We need the fingertip end of the soft panel that runs along the back of a finger in an air-driven therapy glove. Measure from the last anchor, with x toward the fingertip. A sewn foot 14 mm wide stands on top, from x = −4 to 5.4 mm, and its stitches go through to a backing plate underneath, 14 mm wide, from x = −6.5 to 10. The finger lies in a pocket below, 22 mm wide inside and of 1.5 mm cloth, whose lining meets the panel at x = 12. At x = −7 the panel runs on over the rest of the finger, in whatever width you choose here. A 1 mm cord follows the panel's edge round the tip and pulls back with up to 18.5 N, shared by its two sides. It touches skin and sweat, and 60,000 a year are needed.

The pocket measures 25 mm over its own cloth, so the panel is 26 mm wide and covers it, with both edges together for one overlocked seam. That seam also takes in the cord.

The tip is a plain half circle of 13 mm radius. A cord under tension presses inward wherever it turns, and on an even curve it spreads its 9 N a side along the seam, where a corner would gather it at one stitch. The round end reaches x = 14 mm: 2 mm past the pocket's lining for the seam, and 4 mm past the backing plate, so plate and seam don't meet under the needle.

It is 1.5 mm stretch fabric, die-cut flat in one piece with the rest of the finger's panel, so no seam crosses the finger at x = −7. The foot's stitches pierce the cloth as they are sewn, and need no holes cut beforehand.

CAD program (CadQuery, mm):

```python
"""Tip panel."""

import cadquery as cq

PITCH = 14  # from anchor to anchor
THIN_CLOTH = 1.5
PANEL_WIDTH = 26
SHORT_TIP = 14


def tongue(length, width):
    """A strip along x, square at x = 0 and round at its end."""
    straight = length - width / 2
    return (
        cq.Sketch()
        .segment((0, -width / 2), (straight, -width / 2))
        .arc((straight, -width / 2), (length, 0), (straight, width / 2))
        .segment((straight, width / 2), (0, width / 2))
        .close()
        .assemble()
    )


def panel_outline(width=PANEL_WIDTH, tip=0):
    """A panel about one anchor, from the middle of the gap behind it to the middle of the next, or to its round tip."""
    if tip:
        return tongue(PITCH / 2 + tip, width).moved(cq.Location((-PITCH / 2, 0, 0)))
    return cq.Sketch().rect(PITCH, width)


outline = panel_outline(tip=SHORT_TIP)

# The panel along the finger's back is cut as one flat piece. It is drawn in lengths, one about each anchor, so that the drawing can bend; this is its last length
panel = cq.Workplane("XY").placeSketch(outline).extrude(-THIN_CLOTH)

result = panel
```
